This end plate of a rodless air cylinder takes both hoses. One feeds the tube through an M5 port here; the other screws into the end of a hollow guide shaft. Air is at 0.7 MPa, proof 1.05.

Measure from the bed (z = 0), the tube axis (x = 0) and the inner face (depth).
- Tube: 16.6 mm outside, z = 21.5, enters 6.1 mm and must be free to grow.
- Hollow shaft: 11.94 mm, x = -26, z = 13, comes through to the outer face. Its length varies, and it must not turn or slide.
- Solid shaft: 11.94 mm, x = 26, z = 13, ends at 3 mm, tapped M6. It sets the plate's position.
- Stop bolt: M8 x 1, x = 26, z = 29. Its 6.5 mm soft tip reaches 3 mm deep and bulges to 7.3 mm.
- Bed bolts: x = ±15, depth 6.5 mm, M5 from above or M6 from below.
- Rail: face x = 37.5, M3 at z = 16, depth 5 mm.

Stay below z = 40. Make 5,000 a year.

Only one shaft may fix this plate's distance, so the solid one bottoms in a 3 mm seat under an M6 screw, and the hollow one is clamped wherever it ends. Its 12 mm bore is open to the top through a 0.8 mm slit. An M4 screw at z = 23 closes the slit just above the shaft, where the jaw bends least.

The tube's seat is 16.7 mm wide and 6.5 mm deep, which leaves 0.4 mm at the end for growth. An O-ring groove seals it. Behind the seat 6 mm of metal remains for the M5 port, so the plate is 12.5 mm thick.

The M8 thread starts behind an 8.2 mm counterbore, 3.5 mm deep, where the stop's tip can bulge.

Each bed hole is 5.6 mm wide down to z = 10, and M6 below that. The thread's core is drilled 5.2 mm instead of the usual 5, so that an M5 bolt from above passes through it. The 5.6 mm drill must stop at z = 10, or it takes most of the thread away.

The plate is sawn from a 6063-T6 extrusion that already has its feet, then machined and anodised. The slit is cut last, so that the bore is finished in solid metal.

CAD program (OpenSCAD, mm):

```openscad
// Thin plate. Has the tube's port, and clamps the hollow shaft, whose mouth is the other port.

$fn = 96;

STROKE = 300;
BLOCK_L = 60;
STOP_PROUD = 1;
GAP = STROKE + BLOCK_L + 2 * STOP_PROUD;
TUBE_Z = 21.5;
SHAFT_X = 26;
SHAFT_Z = 13;
STOP_Z = 29;
EDGE = 0.3;
DRILL_POINT = 140;
TAP_DRILL = 2.5;  // for M3
MOUTH = 0.2;
PLATE_W = 75;
PLATE_H = 39;
THIN_T = 12.5;
SETBACK = 0.5;
SETBACK_Z = 33.5;
FOOT_LAND = 2.5;
FOOT_RELIEF = 0.5;
FIX_PITCH = 30;
FIX_INSET = 6.5;
FIX_D = 5.6;
FIX_CBORE_D = 9.5;
FIX_CBORE_DEPTH = 5;
FIX_THREAD = 6;
FIX_THREAD_DEPTH = 9.5;
SHORT_SEAT_DEPTH = 3;
TUBE_SEAT_D = 16.7;
FAR_TUBE_DEPTH = 6.5;
TUBE_GROOVE_D = 19.1;
GASKET_GROOVE_W = 2;
GASKET_INSET = 2.5;
END_CLEAR_D = 6.6;
END_CBORE_D = 11;
END_CBORE_DEPTH = 6.5;
PORT = 5;  // air ports M5 x 0.8
PORT_Z = 17.5;
SLIT_W = 0.8;
CLAMP_SCREW = 4;
CLAMP_Z = 23;
CLAMP_CLEAR_D = 4.5;
CLAMP_CBORE_D = 8;
CLAMP_CBORE_DEPTH = 6.5;
GUIDE_D = 12;
STOP_THREAD = 8;
TIP_ROOM_D = 8.2;  // the tip bulges here, clear of the plate's thread
TIP_ROOM_DEPTH = 3.5;
RAIL_L = 384;
RAIL_AT = -2;
SLOT_Z = 16;
RAIL_SCREW = 3;
RAIL_HOLE_INSET = 4;
RAIL_TAP_DEPTH = 4.8;
RAIL_DRILL_DEPTH = 5.6;
RAIL_SCREW_Y = RAIL_AT + RAIL_L / 2 - RAIL_HOLE_INSET - GAP / 2;
OVER = 1;  // cutters run this far out of the faces that they open

// Directions out of a face, for the holes that enter there. Each hole goes down from z = 0.
INWARD = [90, 0, 0];
OUTWARD = [-90, 0, 0];
RIGHT = [0, 90, 0];
LEFT = [0, -90, 0];
DOWN = [180, 0, 0];

function point_length(d) = d / 2 / tan(DRILL_POINT / 2);

module hole(d, depth) {
    translate([0, 0, -depth])
        cylinder(d = d, h = depth + OVER);
}

// A hole with a widened or chamfered mouth.
module chamfered_hole(d, depth, chamfer) {
    r = d / 2;
    rotate_extrude()
        polygon([
            [0, -depth], [r, -depth], [r, -chamfer],
            [r + chamfer, 0], [r + chamfer, OVER], [0, OVER]
        ]);
}

// A blind hole that ends in the drill's point.
module drilled(d, depth) {
    rotate_extrude()
        polygon([
            [0, -depth - point_length(d)], [d / 2, -depth],
            [d / 2, OVER], [0, OVER]
        ]);
}

// A thread with a chamfered mouth.
module tapped(thread, depth) {
    chamfered_hole(thread, depth, MOUTH);
}

// A bored seat with its lead-in, and the groove of its gasket.
module seat(d, depth, groove_d = 0) {
    chamfered_hole(d, depth, EDGE);
    if (groove_d > 0)
        translate([0, 0, -GASKET_INSET])
            cylinder(d = groove_d, h = GASKET_GROOVE_W, center = true);
}

module counterbored(d, cbore_d, cbore_depth, depth) {
    hole(d, depth);
    hole(cbore_d, cbore_depth);
}

// The extruded section of the plate in (y, z); its inner face is y = 0.
module plate_section() {
    polygon([
        [0, 0], [FOOT_LAND, 0], [FOOT_LAND + FOOT_RELIEF, FOOT_RELIEF],
        [THIN_T - FOOT_LAND - FOOT_RELIEF, FOOT_RELIEF], [THIN_T - FOOT_LAND, 0], [THIN_T, 0],
        [THIN_T, PLATE_H - EDGE], [THIN_T - EDGE, PLATE_H],
        [SETBACK + EDGE, PLATE_H], [SETBACK, PLATE_H - EDGE],
        [SETBACK, SETBACK_Z + SETBACK], [0, SETBACK_Z]
    ]);
}

// The holes that both end plates have.
module plate_holes() {
    for (side = [-1, 1]) translate([side * FIX_PITCH / 2, FIX_INSET, 0]) {
        translate([0, 0, PLATE_H]) {
            seat(FIX_CBORE_D, FIX_CBORE_DEPTH);
            hole(FIX_D, PLATE_H);
        }
        translate([0, 0, FOOT_RELIEF]) rotate(DOWN)
            tapped(FIX_THREAD, FIX_THREAD_DEPTH);
    }
    translate([0, 0, TUBE_Z]) rotate(INWARD)
        seat(TUBE_SEAT_D, FAR_TUBE_DEPTH, TUBE_GROOVE_D);
    translate([SHAFT_X, 0, SHAFT_Z]) rotate(INWARD)
        seat(GUIDE_D, SHORT_SEAT_DEPTH);
    translate([SHAFT_X, THIN_T, SHAFT_Z]) rotate(OUTWARD)
        counterbored(END_CLEAR_D, END_CBORE_D, END_CBORE_DEPTH, THIN_T);
    translate([SHAFT_X, THIN_T, STOP_Z]) rotate(OUTWARD)
        tapped(STOP_THREAD, THIN_T);
    translate([SHAFT_X, 0, STOP_Z]) rotate(INWARD)
        hole(TIP_ROOM_D, TIP_ROOM_DEPTH);
    translate([PLATE_W / 2, RAIL_SCREW_Y, SLOT_Z]) rotate(RIGHT) {
        tapped(RAIL_SCREW, RAIL_TAP_DEPTH);
        drilled(TAP_DRILL, RAIL_DRILL_DEPTH);
    }
}

difference() {
    rotate([90, 0, 90])
        linear_extrude(PLATE_W, center = true)
            plate_section();

    plate_holes();

    // hollow shaft
    translate([-SHAFT_X, 0, SHAFT_Z]) rotate(INWARD)
        seat(GUIDE_D, THIN_T + OVER);

    // the tube's port
    translate([0, THIN_T, PORT_Z]) rotate(OUTWARD)
        tapped(PORT, THIN_T - FAR_TUBE_DEPTH + OVER);

    // clamp slit and screw
    translate([-SHAFT_X - SLIT_W / 2, -OVER, SHAFT_Z])
        cube([SLIT_W, THIN_T + 2 * OVER, PLATE_H - SHAFT_Z + OVER]);
    translate([-PLATE_W / 2, FIX_INSET, CLAMP_Z]) rotate(LEFT) {
        counterbored(CLAMP_CLEAR_D, CLAMP_CBORE_D, CLAMP_CBORE_DEPTH, PLATE_W / 2 - SHAFT_X);
        hole(CLAMP_SCREW, (PLATE_W - FIX_PITCH) / 2);
    }
}
```
